- Turning member of a spring-applied holding brake in a servo motor. It must hold 43.1 N m at rest; stops under way are rare.
- Clamped with 1,830 N between a steel armature (60 mm bore) and a fixed steel plate (88 mm bore), both 154 mm outside.
- Three spacers 14 mm long, on a 137 mm circle and 10 mm thick, stand round it. Armature 7.8 mm thick; the new air gap must be 0.2 mm.
- Slides on a steel hub with 26 involute teeth, module 2, 20°, tip diameter 56 mm, tooth length 10 mm. The hub's teeth are thinned by 0.16 mm for play.
- Runs free at 2,000 rpm when the brake is lifted.
- Dry, inside a closed housing beside a hot motor.
- One per motor, 3,000 a year.

The disc is its own lining: a fibre-filled phenolic friction compound, hot-pressed in one piece, with no rivets or bonded pads.

The spacers limit the outside to 127 mm, and I take 124. The faces rub only outside 100 mm, because the middle is relieved by 0.5 mm on each side. That keeps the mean radius at 56 mm: with friction 0.3, two faces hold 2 × 0.3 × 1,830 × 0.056 = 61 N m, and 43.1 N m needs only 0.21. The pressure is 1,830 N over 4,220 mm², or 0.43 MPa.

The air gap leaves 14 − 7.8 − 0.2 = 6.0 mm for the disc. A pressing won't hold that closely enough, so both faces are pressed with 0.3 mm of stock and turned. The teeth are broached to the hub's form without added play. At 61 N m each sees about 90 N, or 5 MPa if all share the load.

The model, in CadQuery:

```python
"""Friction disc."""

import math
import cadquery as cq

BRAKE_D = 154
DISC_D, DISC_T, LINING_BORE, DISC_RELIEF, DISC_STOCK = 124, 6, 100, 0.5, 0.3
MODULE = 2
TEETH = 26
PRESSURE_ANGLE = 20


def lean(height, degrees):
    return height * math.tan(math.radians(degrees))


def spun(x, y, degrees):
    c, s = math.cos(math.radians(degrees)), math.sin(math.radians(degrees))
    return x * c - y * s, x * s + y * c


def involute(thickness, radii):
    """Half the angle of a hub tooth of that pitch thickness, at each radius."""
    pitch, alpha = MODULE * TEETH / 2, math.radians(PRESSURE_ANGLE)
    roll = lambda a: math.tan(a) - a
    return [(r, math.degrees(thickness / (2 * pitch) + roll(alpha) - roll(math.acos(min(pitch * math.cos(alpha) / r, 1))))) for r in radii]


PITCH_R = MODULE * TEETH / 2


def spline_bore():
    """The friction disc's inner teeth: the hub's, without backlash and with clearance at the tips."""
    flank = involute(math.pi * MODULE / 2, [PITCH_R + MODULE * f for f in (-0.75, -0.3, 0.2, 0.7, 1.2)])
    tooth = [(r, -a) for r, a in flank] + flank[::-1]
    return [spun(r, 0, a + 360 * k / TEETH) for k in range(TEETH) for r, a in tooth]


def disc_moulding():
    bore, rim, face, low, high = PITCH_R - MODULE, DISC_D / 2, LINING_BORE / 2, -DISC_STOCK, DISC_T + DISC_STOCK
    return (
        cq.Workplane("XZ")
        .polyline([(bore, DISC_RELIEF), (face - 1, DISC_RELIEF), (face, low), (rim, low), (rim - lean(DISC_T, 1.5), high), (face, high),
                   (face - 1, DISC_T - DISC_RELIEF), (bore + lean(DISC_T, 1.5), DISC_T - DISC_RELIEF)])
        .close()
        .revolve(360, (0, 0, 0), (0, 1, 0))
    )


result = (
    disc_moulding()
    .intersect(cq.Workplane("XY").circle(BRAKE_D / 2).extrude(DISC_T))
    .cut(cq.Workplane("XY").polyline(spline_bore()).close().extrude(DISC_T))
)
```
